One link of a parallelogram keeps a robot's gripper level. It runs beside the lower arm between two bearing eyes and is pushed as well as pulled. This brief is for the length between the eyes.

- Pin centres: 1,300 mm apart, the same as the arm's.
- Eyes: 100 diameter, 50 long, each with a flat 44.5 from its centre and 45.6 wide, to which the link is welded.
- Force: 7.4 kN either way, emergency stops included.
- Painted, in a dusty hall.
- 120 a year.

Pushing decides the section, since a long link buckles before it yields. Rectangular S355 tube, 44.45 × 25.4 × 3 mm, buckles about its weak axis at π² × 210,000 × 35,100 / 1,300² = 43 kN, nearly six times the load. Plain stress is 7,400 / 368 = 20 MPa.

The tube's wide side lies across the eye's flat and just fits its 45.6 mm.

It is sawn square to 1,300 - 2 × 44.5 = 1,211 mm. A jig holds the eyes while they are welded on, but the welds shrink. The exact centre distance comes from boring both eyes afterwards, once the rod is stress relieved, so the saw cut needs no fine tolerance.

Both ends are closed by welding. A 3 mm hole in one wall, 60 mm from an end, lets the hot air out.

The model, in build123d:

```python
"""Rear rod."""

from build123d import *

LOWER_LENGTH = 1300
ROD_W, ROD_H, ROD_WALL, ROD_R = 44.45, 25.4, 3, 4.5
EYE_FLAT = 44.5
ROD_VENT, VENT_D = (0, ROD_H / 2, 60), 3  # lets the air out while the eyes are welded on


def cross_holes(points, axis, d, depth):
    """Holes from points on a side face, along x or y."""
    with Locations(*[Location(p, (0, 90, 0) if axis == Axis.X else (90, 0, 0)) for p in points]):
        Hole(d / 2, depth)


def box_tube(width, height, wall, radius, length):
    with BuildPart() as tube:
        with BuildSketch():
            RectangleRounded(width, height, radius)
            RectangleRounded(width - 2 * wall, height - 2 * wall, radius - wall, mode=Mode.SUBTRACT)
        extrude(amount=length)
    return tube.part


centres = LOWER_LENGTH

with BuildPart() as link:
    add(box_tube(ROD_W, ROD_H, ROD_WALL, ROD_R, centres - 2 * EYE_FLAT))
    cross_holes([ROD_VENT], Axis.Y, VENT_D, 2 * ROD_WALL)

result = link.part
```
